Design the carriage that rolls a gate 117 mm through a vacuum room 136 × 27 mm, then backs it with 2,200 N, trapping no gas; 400 a year. From the shut gate's centre at mid-height, y toward the drive, it carries 26.6 mm wheels on 6 mm axles (x ±63.7, y ±22, z −0.2), 11 mm rollers on upright 5 mm dowels (x ±62.2, y ±43) and 6 mm swing links on 5 mm cross dowels at z −7.2: two at x ±42, y 28.4 with 750 N each, two at x ±13.1, y −53.6 with 350 N each. A drive fork (gap 5 mm) on a 6 mm pin at y 24.9 swings 51° and 23° either side of y; the lowered gate's rear lugs (16 × 8.4 mm) rest at z −3.5, its back at z 6.5, and a 9 mm spring pushes it from y 10.

Wheels, links and drive all meet in a low room, so this is one piece milled from 304. It runs from z −12 to 5, which leaves 1.5 mm to the wall below and to the gate above.

The wheels stand outside the links, so the carriage bends across its middle: 1,100 × 63.7 − 750 × 42 − 350 × 20.6 = 31,400 N·mm. Counting only the 14.5 mm of full height beside the spring's channel, the stress is 31,400 / (14.5 × 17² / 6) = 45 MPa.

Two prongs, 32.6 mm apart, hold the front dowel outside its links. Recesses with floors at z −3.5 support the gate's lugs, and 6.4 mm slots through them take the rear links. A flared notch clears the swinging fork, which fits over a 4.8 mm tongue. The axle holes break into the windows or the lug recesses, so they trap no gas.

CAD program (CadQuery, mm):

```python
"""Carriage."""

import cadquery as cq
from math import cos, hypot, radians, sin, sqrt

CASE_W = 142
CASE_T = 33
CASE_END_Y = -64.5
WALL = 3  # of the case round the vacuum room
ROOM_X, ROOM_Z, ROOM_END_Y = CASE_W / 2 - WALL, CASE_T / 2 - WALL, CASE_END_Y + WALL
LEAD_IN = 0.3
PIVOT = (-58, 194)
LEVER_L = 111
TONGUE_T = 4.8
LOWER_LINK_L = 68
PAST_CENTRE = 6
EYE_R = 5.5
PIN_D = 6
DOWEL_D = 5
DOWEL_SEAT_D = 4.99
DOWEL_SLIP_D = 5.03
SET_SCREW_D = 4
SET_SCREW_X = 55.5
CARRIAGE_X, CARRIAGE_Y, CARRIAGE_LOW, CARRIAGE_TOP, EAR_X, EAR_W, CUTTER_R = 60, 47.5, -12, 5, 66.5, 9, 3.2
NOTCH_Y, NOTCH_X, NOTCH_FLARE, PRONG_X, PRONG_Y, PRONG_ROOT_Y = 17.5, 13, 42, 25, -60, -45
WINDOWS, WINDOW_W, WINDOW_L, WINDOW_R = [(30, -15), (-30, -15)], 32, 34, 6
LINK_X = 42
LINK_Y = 26
SWING_L = 10
SWING_SLOT = 6.4
SWING_PIVOT_Z, RISE_SHUT = -7.2, 9.7
LEAN_SHUT = sqrt(SWING_L**2 - RISE_SHUT**2)
RECESS_Y, RECESS_W, RECESS_L, SWING_SLOT_L = 22, 18, 27, 26
LUG_Z = -3.5
NOSE_LUG_W = 7
WHEEL_D = 26.6
WHEEL_Y = 22
WHEEL_Z = WHEEL_D / 2 - ROOM_Z
AXLE_SEAT_D = 6
ROLLER_D = 11
ROLLER_PLAY = 0.3
ROLLER_X, ROLLER_Y = ROOM_X - ROLLER_PLAY - ROLLER_D / 2, CARRIAGE_Y - EAR_W / 2
ROLLER_Z, NOSE_Y = (CARRIAGE_LOW + CARRIAGE_TOP) / 2, ROOM_END_Y + ROLLER_D / 2
ROLLER_SLOT_AT, ROLLER_SLOT_D = (72, 53), 40
SPRING_SEAT_Y = 10
CHANNEL_W = 10
CHANNEL_END_Y = -38
CHANNEL_Z = -4


def toward(start, length, angle):
    return start[0] + length * cos(radians(angle)), start[1] + length * sin(radians(angle))


REACH = hypot(*toward((LEVER_L, 0), LOWER_LINK_L, PAST_CENTRE))
EYE_Y = PIVOT[1] - sqrt(REACH**2 - PIVOT[0] ** 2)
QUARTERS = [(1, 1), (-1, 1), (-1, -1), (1, -1)]
RECESSES = [(s * LINK_X, RECESS_Y) for s in (1, -1)]
PRONG_GAP = NOSE_LUG_W + 4 * SWING_SLOT
ROLLER_SEATS = [(sx * ROLLER_X, sy * ROLLER_Y) for sx, sy in QUARTERS]

height = CARRIAGE_TOP - CARRIAGE_LOW


def carriage_body():
    ear_y = CARRIAGE_Y - EAR_W
    half = [
        (NOTCH_X, NOTCH_Y),
        (NOTCH_FLARE, CARRIAGE_Y),
        (EAR_X, CARRIAGE_Y),  # ears for the side rollers
        (EAR_X, ear_y),
        (CARRIAGE_X, ear_y),
        (CARRIAGE_X, -ear_y),
        (EAR_X, -ear_y),
        (EAR_X, -CARRIAGE_Y),
        (PRONG_X, -CARRIAGE_Y),  # two prongs hold the front swing links
        (PRONG_X, PRONG_Y),
        (PRONG_GAP / 2, PRONG_Y),
        (PRONG_GAP / 2, PRONG_ROOT_Y),
    ]
    return (
        cq.Workplane("XY", origin=(0, 0, CARRIAGE_LOW))
        .polyline(half + [(-x, y) for x, y in reversed(half)])
        .close()
        .extrude(height)
        .edges("|Z")
        .filter(lambda e: e.Center().y > PRONG_Y + 1 and abs(abs(e.Center().x) - NOTCH_FLARE) > 0.001)
        .fillet(CUTTER_R)
    )


def carriage_tongue():
    """The lower link is pinned to it."""
    return (
        cq.Workplane("XY")
        .moveTo(-NOTCH_X, NOTCH_Y - 2)
        .lineTo(NOTCH_X, NOTCH_Y - 2)
        .lineTo(NOTCH_X, NOTCH_Y)
        .lineTo(EYE_R, NOTCH_Y)
        .lineTo(EYE_R, EYE_Y)
        .threePointArc((0, EYE_Y + EYE_R), (-EYE_R, EYE_Y))
        .lineTo(-EYE_R, NOTCH_Y)
        .lineTo(-NOTCH_X, NOTCH_Y)
        .close()
        .extrude(TONGUE_T / 2, both=True)
        .edges("|Z")
        .filter(lambda e: abs(e.Center().y - NOTCH_Y) < 0.001 and abs(e.Center().x) < EYE_R + 0.001)
        .fillet(CUTTER_R)
    )


def spring_channel():
    """A channel, and across its end the spring's flat seat."""
    seat_y = SPRING_SEAT_Y - CUTTER_R
    plane = cq.Workplane("XY", origin=(0, 0, CHANNEL_Z))
    channel = (
        plane.center(0, (seat_y + CHANNEL_END_Y) / 2)
        .rect(CHANNEL_W, seat_y - CHANNEL_END_Y)
        .extrude(height)
        .edges("|Z and <Y")
        .fillet(CUTTER_R)
    )
    seat = (
        cq.Workplane("XY", origin=(0, seat_y, CHANNEL_Z))
        .slot2D(CHANNEL_W + 2 * CUTTER_R, 2 * CUTTER_R)
        .extrude(height)
    )
    return channel.union(seat)


def pockets(points, width, length, radius, floor_z):
    return (
        cq.Workplane("XY", origin=(0, 0, floor_z))
        .pushPoints(points)
        .rect(width, length)
        .extrude(height)
        .edges("|Z")
        .fillet(radius)
    )


carriage = carriage_body().union(carriage_tongue())
carriage = carriage.cut(pockets(WINDOWS, WINDOW_W, WINDOW_L, WINDOW_R, CARRIAGE_LOW))
carriage = carriage.cut(pockets(RECESSES, RECESS_W, RECESS_L, CUTTER_R, LUG_Z))  # the gate's lugs rest in these
carriage = carriage.cut(
    cq.Workplane("XY").pushPoints(RECESSES).slot2D(SWING_SLOT_L, SWING_SLOT, 90).extrude(height, both=True)
)
carriage = carriage.cut(spring_channel())
carriage = carriage.cut(
    cq.Workplane("XY", origin=(0, 0, ROLLER_Z))
    .pushPoints([(sx * ROLLER_SLOT_AT[0], sy * ROLLER_SLOT_AT[1]) for sx, sy in QUARTERS])
    .circle(ROLLER_SLOT_D / 2)
    .extrude(SWING_SLOT / 2, both=True)
)
carriage = (
    carriage.copyWorkplane(cq.Workplane("XY", origin=(0, 0, CARRIAGE_TOP)))
    .pushPoints(ROLLER_SEATS)
    .cskHole(DOWEL_SEAT_D, DOWEL_D + 2 * LEAD_IN, 90)
)
carriage = (
    carriage.copyWorkplane(cq.Workplane("XY", origin=(0, 0, TONGUE_T / 2)))
    .pushPoints([(0, EYE_Y)])
    .cskHole(PIN_D, PIN_D + 2 * LEAD_IN, 90)
)
carriage = carriage.cut(
    cq.Workplane("YZ")
    .pushPoints([(y + LEAN_SHUT, SWING_PIVOT_Z) for y in (LINK_Y, NOSE_Y)])
    .circle(DOWEL_SLIP_D / 2)
    .extrude(CARRIAGE_X, both=True)
)

# set screws, on the dowels' axes
carriage = carriage.cut(
    cq.Workplane("XY", origin=(0, 0, SWING_PIVOT_Z))
    .pushPoints([(s * SET_SCREW_X, LINK_Y + LEAN_SHUT) for s in (1, -1)])
    .circle(SET_SCREW_D / 2)
    .extrude(height)
)
carriage = carriage.cut(
    cq.Workplane("XZ", origin=(0, NOSE_Y + LEAN_SHUT, 0))
    .pushPoints([(s * (PRONG_X + PRONG_GAP / 2) / 2, SWING_PIVOT_Z) for s in (1, -1)])
    .circle(SET_SCREW_D / 2)
    .extrude(height)
)

for s in (1, -1):
    carriage = carriage.cut(
        cq.Workplane("YZ", origin=(s * CARRIAGE_X, 0, 0))
        .pushPoints([(WHEEL_Y, WHEEL_Z), (-WHEEL_Y, WHEEL_Z)])
        .circle(AXLE_SEAT_D / 2)
        .extrude(-s * (CARRIAGE_X - LINK_X))
    )

result = carriage
```
